At each end of a sliding table, a steel sealing band 40 mm wide leaves its magnets, rises and enters the table; this cap covers the rise and presses the band down again when the table moves away. Measured from the table's end face and underside, the table is 74 mm wide and 13 mm high, the band's tunnel is 42 mm wide from 3.8 to 10.5 mm high, and two M3 threads sit 27 mm off centre at 6.5 mm. The band's top lies 1.6 mm below the underside, in a recess 41 mm wide. Room ends 33 mm from the table, and 30.5 mm beyond 30 mm off centre. It slides dry at up to 2 m/s, in dust. 2,000 are needed a year.

Dry sliding on steel at 2 m/s points to acetal, and 2,000 a year pays for a small mould.

The cap is 32 long and 12.7 high, so it stays just under the table's top. A nose 38 wide hangs 1.2 below the underside. With the cap square to the table, that leaves 0.4 over the lying band, and only a band that lifts touches it.

The outside has 0.6° of draft, but the face that meets the table has none and is square to the underside. With the same draft it would stand 0.13 off at the top. Screws that pull it flat would lift the nose by about 0.3, and the gap over the band would grow to about 0.7. The acetal shrinks onto the core and so away from the mould's wall at that face, which is polished along the draw to let the cap go.

Between two horns the roof slopes down from 12.7 to 7.5 at the tip. The hollow below follows the same slope, which keeps the wall near 2 mm. The hollow opens downward and toward the table, so one core forms it, with 1° to 3° of draft.

The screws run lengthwise through the horns. Each hole is 3.4 wide in a 2.2 mm seat, then widens from 5.8 to 6.3 for the head and key. One slide carries the pins for both.

The model, in FreeCAD:

```python
"""Band guide cap."""

import math

import FreeCAD as App
import Part
from FreeCAD import Vector

CLEAR = {3: 3.4, 4: 4.5, 5: 5.5, 6: 6.6}
TABLE_W = 74
TABLE_R = 1.5
TUNNEL_W = 42
CAP_L, CAP_H = 32, 12.7
CAP_WALL, CAP_SEAT, CAP_RIB = 2, 2.2, 1
HORN_L, HORN_Y, HORN_R = 29, 35.5, 2.5
RAMP_X, RAMP_END_H, RAMP_Y, RAMP_FLOOR_Y = 3.5, 7.5, 21.3, 19.5
CAP_SCREW_Y, CAP_SCREW_Z, CAP_ACCESS = 27, 6.5, 6.3
NOSE_DROP, NOSE_W = 1.2, 38  # the nose lays the band down
CAP_DRAFT, CAP_INSIDE_R = 0.6, 0.5
CAP_CORE_DRAFT, CAP_SHUT_OFF = 1, 3
PX = Vector(1, 0, 0)
PY = Vector(0, 1, 0)


def outline(corners, z=0, inset=0):
    """A wire through corners (u, v, radius), counterclockwise, at height z and moved inwards by inset."""
    points = [Vector(u, v, z) for u, v, r in corners]
    bends = []
    for i, p in enumerate(points):
        r = corners[i][2]
        before = (p - points[i - 1]).normalize()
        after = (points[(i + 1) % len(points)] - p).normalize()
        n1 = Vector(-before.y, before.x, 0)
        n2 = Vector(-after.y, after.x, 0)
        inwards = (n1 + n2) * (1 / (1 + n1.dot(n2)))
        if r:
            centre = p + inwards * r
            radius = r - inset
            middle = centre - (n1 + n2).normalize() * radius
            bends.append((centre - n1 * radius, middle, centre - n2 * radius))
        else:
            bends.append((p + inwards * inset,))
    edges = []
    for i, bend in enumerate(bends):
        if len(bend) == 3:
            edges.append(Part.Arc(*bend).toShape())
        edges.append(Part.LineSegment(bend[-1], bends[(i + 1) % len(bends)][0]).toShape())
    return Part.Wire(edges)


def drafted(corners, height, draft):
    """A block on an outline, narrowing upwards by the draft angle."""
    inset = height * math.tan(math.radians(draft))
    return Part.makeLoft([outline(corners), outline(corners, height, inset)], True, True)


def above_ramp(top):
    """The wedge between the ramp's slope and the height at which it starts."""
    y = -TABLE_W
    end = top - (CAP_H - RAMP_END_H)
    points = [Vector(RAMP_X, y, top), Vector(CAP_L, y, end), Vector(CAP_L, y, top)]
    return Part.Face(Part.makePolygon(points + points[:1])).extrude(PY * (2 * TABLE_W))


def cap_room(behind=0):
    """What the mould's core leaves hollow in a cap: the band's room under the ramp, and the two horns."""
    roof, inner = CAP_H - CAP_WALL, TUNNEL_W / 2 + CAP_RIB
    tunnel = [(-behind, -TUNNEL_W / 2, 0), (CAP_L - CAP_WALL, -TUNNEL_W / 2, 0.8), (CAP_L - CAP_WALL, TUNNEL_W / 2, 0.8), (-behind, TUNNEL_W / 2, 0)]
    horn = [(CAP_SEAT, inner, 0.8), (CAP_L - CAP_WALL - 0.5, inner, 0.8), (HORN_L - CAP_WALL + 0.4, HORN_Y - CAP_WALL, 0.8), (CAP_SEAT, TABLE_W / 2 - CAP_WALL - 0.2, 0.8)]
    rooms = []
    for room in (drafted(tunnel, roof, CAP_SHUT_OFF).cut(above_ramp(roof)), drafted(horn, roof, CAP_CORE_DRAFT)):
        edges = [e for e in room.Edges if min(v.Z for v in e.Vertexes) > 1 and max(v.X for v in e.Vertexes) > 0]
        rooms.append(room.makeFillet(CAP_INSIDE_R, edges))
    rooms.append(rooms[1].mirror(Vector(), PY))
    return rooms


def cap_skin():
    """A cap's outside above the table's lower edge."""
    right = [(-HORN_L, HORN_Y - TABLE_W, 0), (HORN_L, -HORN_Y, HORN_R), (CAP_L, -RAMP_Y - 0.5, 0)]  # the side runs on past the table's end face

    # the ramp's flanks run on below its end, where the slope cuts them off
    low_y, low_z = 2 * RAMP_FLOOR_Y - RAMP_Y, 2 * RAMP_END_H - CAP_H
    points = [Vector(0, low_y, low_z), Vector(0, RAMP_Y, CAP_H), Vector(0, -RAMP_Y, CAP_H), Vector(0, -low_y, low_z)]
    ramp = Part.Face(Part.makePolygon(points + points[:1])).extrude(PX * CAP_L)
    ramp = ramp.common(above_ramp(CAP_H)).removeSplitter()
    edges = [e for e in ramp.Edges if RAMP_END_H + 1 < e.CenterOfMass.z < CAP_H - 1 and e.CenterOfMass.x < CAP_L - 1]
    ramp = ramp.makeFillet(CAP_INSIDE_R, edges)

    skin = drafted(right + [(x, -y, r) for x, y, r in reversed(right)], CAP_H, CAP_DRAFT)
    # the face that meets the table is square, without draft
    skin = skin.cut(Part.makeBox(TABLE_W, 2 * TABLE_W, 2 * CAP_H, Vector(-TABLE_W, -TABLE_W, -1)))
    edges = [e for e in skin.Edges if e.BoundBox.ZMin > CAP_H - 0.01 and e.CenterOfMass.x > 1 and abs(e.CenterOfMass.y) > 1]
    return skin.makeFillet(TABLE_R, edges).cut(ramp)


def cap_screw_ways(past=1):
    """The two stepped holes along a cap's horns, with the mould's draft; past is how far they run on outside."""
    wide, narrow = CAP_ACCESS / 2, CLEAR[3] / 2
    way = [(0, 0), (narrow, 0), (narrow, CAP_SEAT), (wide - 0.25, CAP_SEAT), (wide, CAP_L), (wide, CAP_L + past), (0, CAP_L + past), (0, 0)]
    pin = Part.Face(Part.makePolygon([Vector(x, r, 0) for r, x in way])).revolve(Vector(), PX, 360)
    return [pin.translated(Vector(0, y, CAP_SCREW_Z)) for y in (-CAP_SCREW_Y, CAP_SCREW_Y)]


cap = cap_skin().cut(cap_room(behind=1))
nose = [(CAP_L - CAP_WALL, 0, 0), (CAP_L - CAP_WALL + 0.1, -NOSE_DROP, 0.8), (CAP_L - 0.1, -NOSE_DROP, 0.8), (CAP_L, 0, 0)]
nose_face = Part.Face(outline(nose)).rotated(Vector(), PX, 90).translated(PY * (NOSE_W / 2))
cap = cap.fuse(nose_face.extrude(PY * -NOSE_W)).removeSplitter()
cap = cap.cut(cap_screw_ways()).removeSplitter()

result = cap
Part.show(result)
```
